Each joint of a free-turning thimble mount has two small ball bearings in one barrel. A pin through them clamps their inner rings, and something must hold those rings apart.

- Barrel bore: 7.02 mm.
- Bearings: 3 mm bore, 7 mm outside, 3 mm wide. Their inner rings' outer faces must end up 10.9 mm apart.
- Inner rings are about 4.3 mm across; shields and outer rings must not be touched, as they turn against this part.
- Pin: 3 mm, with its tip chamfered to 2.4 mm, put in last, from one end, when nothing inside can be seen or reached. Clamp force up to 500 N.
- Three joints an arm, two arms a set, 200 sets: 1,200 a year.

The length is fixed by the stack: 10.9 − 2 × 3 = 4.9 mm. What remains is to touch only the inner rings, and to stay in line until the pin arrives.

So the spacer has two diameters. At each end a nose of 4.3 mm, 0.7 mm long, bears on the inner ring and keeps the rest away from shield and outer ring. Between them a belly of 6.6 mm lies in the 7.02 mm barrel with 0.21 mm all round, which holds the 3.1 mm bore near enough to the axis for the pin to find it.

It is turned from 303 stainless. The noses have a section of 7.0 mm², so a clamp of 500 N gives 72 MPa.

The model, in CadQuery:

```python
"""Gimbal spacer."""

import cadquery as cq


class Bearing:
    def __init__(self, bore, d, w, flange, lip):
        self.bore, self.d, self.w, self.flange, self.lip = bore, d, w, flange, lip


GIMBAL_BEARING = Bearing(3, 7, 3, 8.1, 0.8)
FLANGE_PLAY = 0.15  # under each flange of a clamped pair: the outer rings are drawn apart to preload the balls, and are bonded so after the inner ones are tight
SLEEVE_PLAY, SLEEVE_WALL, NOSE_L = 0.1, 0.6, 0.7  # of whatever bears on a small bearing's inner ring
BARREL_L = 9


def half_section(points):
    """A turned piece's half section from (diameter, z) corners."""
    return cq.Workplane("XZ").polyline([(d / 2, z) for d, z in points]).close()


def race_spacer_outline(b, width):
    """From bore to bore, between the inner rings of two flanged bearings in a seat of that width; its belly keeps it in line until the pin is in."""
    length, belly, hole = width + 2 * (FLANGE_PLAY + b.lip - b.w), b.d - 0.4, b.bore + SLEEVE_PLAY
    nose = hole + 2 * SLEEVE_WALL
    return [(hole, 0), (nose, 0), (nose, NOSE_L), (belly, NOSE_L), (belly, length - NOSE_L), (nose, length - NOSE_L), (nose, length), (hole, length)]


b = GIMBAL_BEARING
width = BARREL_L

spacer = half_section(race_spacer_outline(b, width)).revolve(360, (0, 0, 0), (0, 1, 0))

result = spacer
```
